Rear axle body of a 0.32 kg model crawler. Origin at the axle's centre: x towards the input shaft, y along the axle, z up.

- Wheel shaft: 3 mm, on 6 × 2 mm flanged bearings with flange seats at y ±32.65.
- Crown gear: 12.1 mm across, 8.3 mm long, between two more such bearings with flange seats at y ±4.8. Gear and bearings drop in from −x, and a cover then clamps them.
- Pinion: two 7 × 2 mm flanged bearings, seats at x 7 and 12, flanges outward.
- M1.6 ball studs: lower links at (5.2, −3.4) in x and z, on faces at y ±17 looking inward; shocks at (6.2, 0), on faces at y ±19 looking outward; upper links at (10.1, ±5.4), upright on z 4.
- Torque reaction: 0.31 N m about y.
- Nothing more than 10.5 mm below the axle.
- Grease inside, grit outside. 300 a year.

The gears mesh only if both shaft lines are true to each other, so the body is one piece, milled from 6061-T6 and reamed.

- A single 5.99 mm bore runs from end to end and lines up all four shaft bearings. The tube round it is 7.6 mm. The whole car on one wheel bends it at the shock's ear by 3.1 N × 19 mm = 59 N mm, about 2 MPa.
- The gear room is 9.6 by 13 mm and opens towards −x. Saddles 6.05 mm wide let the bearings drop in on either side of the crown gear; the wheel shaft then slides through all three.
- The bowl is 14.6 mm high and so reaches 7.3 mm below the axle. Four blind M1.6 holes in its rim hold the cover.
- The pinion's bearings are pressed into 6.99 mm seats from both sides of the nose. The 5 mm between their flanges keeps the short pinion straight.
- Ears 2 mm thick carry the lower link and shock studs. Pads on the nose take the upper ones.

The part in build123d (millimetres):

```python
"""Rear housing."""

from math import copysign
from build123d import *

M16 = 1.6
M16_CORE = 1.25
TAP_DEPTH, CORE_BEYOND = 3.6, 0.8  # blind M1.6 holes
BEARING_W = 2
PINION_FLANGE_W = 0.5
SEAT_D, PINION_SEAT_D, LEAD_IN = 5.99, 6.99, 0.3  # the bearings' seats, N7, and the chamfer at their mouths
PINION_BACK = 6.5
TUBE_D, TUBE_END = 7.6, {"front": 22.8, "rear": 32.65}
BOWL, BOWL_X, ROOM = (16.6, 14.6), (-4, 7.9), (9.6, 13)
ROOM_FLOOR, NOSE_X, NOSE_R = PINION_BACK + PINION_FLANGE_W, 12, 4.6
SADDLE_W, SADDLE_END = 6.05, 7.1  # the crown's bearings drop into these from the cover's side
COVER_SCREW = (6.4, 4.8)
EAR_Y, EAR_T, EAR_R = {"front": 15.5, "rear": 17}, 2, 2  # the front shocks stand further in, clear of the steered tyres
LOWER_EYE, SHOCK_EYE = {"front": (8, -3.4), "rear": (5.2, -3.4)}, {"front": (6.1, 1.3), "rear": (6.2, 0)}  # the links stay short of dead centre at full droop
EAR_REACH = {end: max(LOWER_EYE[end][0], SHOCK_EYE[end][0]) + EAR_R for end in EAR_Y}
UPPER_EYE, UPPER_TAP_DEPTH = {"front": (10.1, 5.7, 2.1), "rear": (10.1, 5.4, 4)}, 2.7  # low, so that the upper links pass under the chassis' cross members
KINGPIN_Y = 26
YOKE_R = 2.6
YOKE_ROOT = 19
YOKE_IN = 5.8
YOKE_T = 1.7
BUSH_D = 2.6
PLATE_SCREW = (4.7, 6.4)
CUT = Mode.SUBTRACT


def across(x):
    """Sketch in y and z; extrudes toward +x."""
    return Plane.YZ.offset(x)


def side(y):
    """Sketch in x and z; extrudes toward -y."""
    return Plane.XZ.offset(-y)


def level(z):
    """Sketch in x and y; extrudes toward +z."""
    return Plane.XY.offset(z)


def outline(*corners):
    """A sketch through corners (u, v), or (u, v, radius) where one is rounded."""
    if sum(a[0] * b[1] - a[1] * b[0] for a, b in zip(corners, corners[1:] + corners[:1])) < 0:
        corners = corners[::-1]
    with BuildSketch() as sketch:
        Polygon(*[c[:2] for c in corners], align=None)
        for c in corners:
            if len(c) > 2:
                fillet(sketch.vertices().sort_by_distance((c[0], c[1], 0))[0], c[2])
    return sketch.sketch


def circles(d, *centres):
    with BuildSketch() as sketch:
        with Locations(*centres or [(0, 0)]):
            Circle(d / 2)
    return sketch.sketch


def block(u0, u1, v0, v1, r=None):
    return outline(*[(u, v, r) if r else (u, v) for u, v in ((u0, v0), (u1, v0), (u1, v1), (u0, v1))])


def holes(plane, centres, d, depth):
    extrude(plane * circles(d, *centres), amount=depth, mode=CUT)


def tapped(plane, centres, way, depth=TAP_DEPTH):
    """Blind M1.6 holes, along the plane's normal (1) or against it (-1)."""
    holes(plane, centres, M16, way * depth)
    holes(plane, centres, M16_CORE, way * (depth + CORE_BEYOND))


def bearing_seat(plane, centre, depth, d=SEAT_D):
    holes(plane, [centre], d, depth)
    extrude(plane * circles(d + 2 * LEAD_IN, centre), amount=copysign(LEAD_IN, depth), taper=45, mode=CUT)


def corners_of(u, v):
    return [(i * u, j * v) for i in (-1, 1) for j in (-1, 1)]


def bowl_outline():
    return block(-BOWL[0] / 2, BOWL[0] / 2, -BOWL[1] / 2, BOWL[1] / 2, 3.3)


end = "rear"

half, eyes, (eye_x, eye_y, seat) = TUBE_END[end], [LOWER_EYE[end], SHOCK_EYE[end]], UPPER_EYE[end]
with BuildPart() as housing:
    extrude(side(0) * circles(TUBE_D), amount=half, both=True)
    bowl = bowl_outline() if end == "rear" else outline((-BOWL[0] / 2, -BOWL[1] / 2, 3.3), (BOWL[0] / 2, -BOWL[1] / 2, 3.3), (BOWL[0] / 2, BOWL[1] / 2, 0.5), (-BOWL[0] / 2, BOWL[1] / 2, 0.5))
    extrude(across(BOWL_X[0]) * bowl, amount=BOWL_X[1] - BOWL_X[0])
    nose = [(2, -NOSE_R, 4), (eye_y + 1.7, seat - NOSE_R, 1), (eye_y + 1.7, seat), (3.8, seat, 1.3), (2, NOSE_R, 3)]
    extrude(across(BOWL_X[1]) * outline(*nose, *[(-y, *rest) for y, *rest in nose[::-1]]), amount=NOSE_X - BOWL_X[1])
    reach, low, high = EAR_REACH[end], LOWER_EYE[end][1] - EAR_R, max(SHOCK_EYE[end][1] + EAR_R, TUBE_D / 2)
    for way in (-1, 1):
        face = side(way * (EAR_Y[end] + EAR_T))
        extrude(face * outline((0, low), (reach, low, EAR_R), (reach, high, EAR_R), (0, high)), amount=way * EAR_T)
        holes(face, eyes, M16, way * EAR_T)
        if end == "front":  # the yoke for the knuckle
            root, tip = way * YOKE_ROOT, way * (KINGPIN_Y + YOKE_R)
            extrude(side(root) * block(0, YOKE_R, low, high), amount=way * (YOKE_ROOT - EAR_Y[end] - EAR_T))
            extrude(level(0) * outline((-YOKE_R, root), (YOKE_R, root), (YOKE_R, tip, 2.5), (-YOKE_R, tip, 2.5)), amount=YOKE_IN + YOKE_T, both=True)
            extrude(side(way * half) * block(-TUBE_D, TUBE_D, -YOKE_IN, YOKE_IN), amount=-way * 10, mode=CUT)
            holes(level(-10), [(0, way * KINGPIN_Y)], BUSH_D, 20)
        else:
            bearing_seat(side(way * half), (0, 0), way * BEARING_W)
    holes(side(half), [(0, 0)], SEAT_D, 2 * half)
    extrude(across(BOWL_X[0]) * block(-ROOM[0] / 2, ROOM[0] / 2, -ROOM[1] / 2, ROOM[1] / 2, 1.6), amount=ROOM_FLOOR - BOWL_X[0], mode=CUT)
    extrude(across(BOWL_X[0]) * block(-SADDLE_END, SADDLE_END, -SADDLE_W / 2, SADDLE_W / 2, 0.8), amount=-BOWL_X[0], mode=CUT)
    bearing_seat(across(ROOM_FLOOR), (0, 0), NOSE_X - ROOM_FLOOR, PINION_SEAT_D)
    bearing_seat(across(NOSE_X), (0, 0), ROOM_FLOOR - NOSE_X, PINION_SEAT_D)
    tapped(across(BOWL_X[0]), corners_of(*COVER_SCREW), 1)
    tapped(level(seat), [(eye_x, k * eye_y) for k in (-1, 1)], -1, UPPER_TAP_DEPTH)
    if end == "front":
        tapped(level(BOWL[1] / 2), [(PLATE_SCREW[0], k * PLATE_SCREW[1]) for k in (-1, 1)], -1)

result = housing.part
```
